In a CNC lathe, a hydraulic cylinder behind the spindle closes the chuck in front of it, and this part carries the pull between them while 60 mm bar stock feeds through its middle. Measured from the rear end, the cylinder's piston offers an internal M75 × 2 thread from 0 to 30 mm, and the chuck's wedge offers another from 688 to 710 mm; both neighbours have a 66 mm bore. Between them lies the spindle's 88.9 mm bore, in which the part turns at up to 4,000 rpm and slides 16 mm, with a pull of 35 kN, or 39 kN at full oil pressure, and coolant running back along the bar.

The part has to join two threads 658 mm apart, pass the bar and stay clear of the spindle. A tube does all three. I take drawn C45 tube and turn a thread on each end.

The bore is 66 mm, level with both neighbours, so the bar meets no step and has 3 mm all round. The body is 76 mm outside, a 5 mm wall, which leaves 6.4 mm to the spindle's bore.

Behind each thread a 4 mm wide relief, 72 mm in diameter, lets the threading tool run out. These are the weakest sections: π/4 × (72² − 66²) = 650 mm², so 39 kN gives 60 MPa. That is low for C45, which suits a load repeated at every clamping. Small chamfers at the ends help the threads to start.

CAD program (OpenSCAD, mm):

```openscad
// Drawtube, along x: its rear end lies at x = -670, its front end at x = 40.

$fn = 96;

BAR_BORE = 66;
RELIEF = 4;

start = -670;
end = 40;
shoulders = [-640, 18];
end_d = 75;
relief_d = 72;
body_d = 76;
lead = 0.7;  // chamfer of the edges
eps = 0.01;

// Half section of a band of the shaft, with both its outer edges chamfered.
module band(d, from, to) {
    r = d / 2;
    polygon([
        [0, from], [r - lead, from], [r, from + lead],
        [r, to - lead], [r - lead, to], [0, to]
    ]);
}

// Half section of the bore, flared at both mouths.
module bore(d, from, to) {
    r = d / 2;
    polygon([
        [-1, from - eps], [r + lead + eps, from - eps], [r, from + lead],
        [r, to - lead], [r + lead + eps, to + eps], [-1, to + eps]
    ]);
}

rotate([0, 90, 0])
    rotate_extrude()
        difference() {
            union() {
                band(end_d, start, shoulders[0]);
                band(body_d, shoulders[0] + RELIEF, shoulders[1] - RELIEF);
                band(end_d, shoulders[1], end);

                // The relief grooves leave this core between the bands.
                translate([0, shoulders[0] - 1])
                    square([relief_d / 2, shoulders[1] - shoulders[0] + 2]);
            }
            bore(BAR_BORE, start, end);
        }
```
